This bracket joins a router's head to its vertical slide, and reaches round the column to the lift drive behind. Datum: the runner's front face (y 0), in the middle of the head plate and 48 above its lower edge; x right, y rear, in mm.

The runner lies at x −12, with M4 screws from behind at z 31, 63 and 127. The slide's fixed rail has two screws behind the runner, heads 7.6 across, at x −12, z 19 and 83; they are driven from the front through your piece. The head plate, 82 wide, covers your front and takes M3 screws at (±29, 125), (21, 38) and (−29, 9).

The column fills x −47 to 23, y 9.5 to 29.5. An angle from the lift nut lies against the plane x 41, with M3 screws at (y 59.5, z 129) and (44.5, 115).

The lift screw, at x −12, y 82.5, pushes 90 N, or 310 N in a crash. One a year.

There is no room for nuts between runner and head plate, so the screws need threads in the sheet itself. That decides for steel: 3.04 mm gives four turns of M4. The piece is laser-cut, folded once, drilled, tapped and zinc plated.

The leaf is 135 mm high. Two 8 mm holes let a driver through to the rail's screws, and two windows lighten it. The arm is 36 mm high and passes 15 mm clear of the column's right side.

The screw pushes 51.5 mm to the side of the arm, so twist governs. At 90 N this is 4.6 N m, or 3 x 4,635 / (36 x 3.04²) = 42 MPa of shear. Bending adds 90 x 82.5 / 657 = 11 MPa. The fold has it worse: where it meets the leaf, the screw's 84 mm behind the middle of the sheet turns into twist, 7.6 N m or 3 x 7,560 / (36 x 3.04²) = 68 MPa. The sheet is mild steel S235, which yields in shear at about 136 MPa, so that holds. A 310 N crash would bring the shear to about 144 MPa in the arm and 235 MPa at the fold, well past yield, so the piece will bend there. I accept that for a cheap, replaceable piece.

CAD program (CadQuery, mm):

```python
"""Head bracket. A leaf on the slide's runner, with an arm that reaches round the column; origin on its front face, under the head's middle, so the brief's y 0 is y 3.04 here.

The places below count from the machine's origin, in which this one lies at (HEAD_X, HEAD_BACK, LEAF_Z)."""

import cadquery as cq

SHEET = 3.04
CORNER_R = 3.5  # corners of the windows
M3, M4 = 3, 4
CLEAR = {M3: 3.4}
ACCESS_D = 8  # lets a screw's head and its driver through
CARRIAGE_X = -180
COLUMN_Y = 23
SLIDE_T = 9.5
SLIDE_Z = 90
RUNNER_TOP = 264
SLIDE_PITCH = 32
SLIDE_SCREWS_Z = [SLIDE_Z + 47 + k * SLIDE_PITCH for k in (0, 2, 6)]
RUNNER_SCREWS_Z = [RUNNER_TOP - 19 - k * SLIDE_PITCH for k in (3, 2, 0)]
RAIL_ACCESS_Z = SLIDE_SCREWS_Z[:2]  # the rail's screws that lie behind the runner
SLIDE_FRONT = COLUMN_Y - SLIDE_T
HEAD_X = -168
HEAD_W = 82
HEAD_BACK = SLIDE_FRONT - SHEET
HEAD_SCREWS = ((-29, 243), (29, 243), (21, 156), (-29, 127))  # from the plate's middle, z
LEAF_Z, ARM_Z, ARM_END = 118, (217, 253), 82
LEAF_WINDOW_X, LEAF_WINDOW_W, LEAF_WINDOWS = 15, 26, ((135, 22), (187, 46))  # z and height
ANGLE_SCREWS = ((73, 247), (58, 233))  # y, z


half = HEAD_W / 2
leaf_h = ARM_Z[1] - LEAF_Z
arm_bottom, arm_h = ARM_Z[0] - LEAF_Z, ARM_Z[1] - ARM_Z[0]
arm_end = ARM_END - HEAD_BACK

leaf = cq.Workplane("XZ").center(0, leaf_h / 2).rect(HEAD_W - 4 * SHEET, leaf_h).extrude(-SHEET)
for z, height in LEAF_WINDOWS:
    window = (
        cq.Workplane("XZ")
        .center(LEAF_WINDOW_X, z - LEAF_Z)
        .rect(LEAF_WINDOW_W, height)
        .extrude(-SHEET)
        .edges("|Y")
        .fillet(CORNER_R)
    )
    leaf = leaf.cut(window)

arm = (
    cq.Workplane("XY", origin=(0, 0, arm_bottom))
    .polyline([
        (0, 0),
        (half, 0),
        (half, arm_end),
        (half - SHEET, arm_end),
        (half - SHEET, SHEET),
        (0, SHEET),
    ])
    .close()
    .extrude(arm_h)
    .edges(cq.selectors.NearestToPointSelector((half - SHEET, SHEET, arm_bottom + arm_h / 2)))
    .fillet(SHEET)
    .edges(cq.selectors.NearestToPointSelector((half, 0, arm_bottom + arm_h / 2)))
    .fillet(2 * SHEET)
)

bracket = leaf.union(arm)
for points, d in (
    ([(x, z - LEAF_Z) for x, z in HEAD_SCREWS], M3),
    ([(CARRIAGE_X - HEAD_X, z - LEAF_Z) for z in RUNNER_SCREWS_Z], M4),
    ([(CARRIAGE_X - HEAD_X, z - LEAF_Z) for z in RAIL_ACCESS_Z], ACCESS_D),
):
    bracket = bracket.cut(cq.Workplane("XZ").pushPoints(points).circle(d / 2).extrude(-SHEET))

angle_holes = (
    cq.Workplane("YZ", origin=(half, 0, 0))
    .pushPoints([(y - HEAD_BACK, z - LEAF_Z) for y, z in ANGLE_SCREWS])
    .circle(CLEAR[M3] / 2)
    .extrude(-SHEET)
)

result = bracket.cut(angle_holes)
```
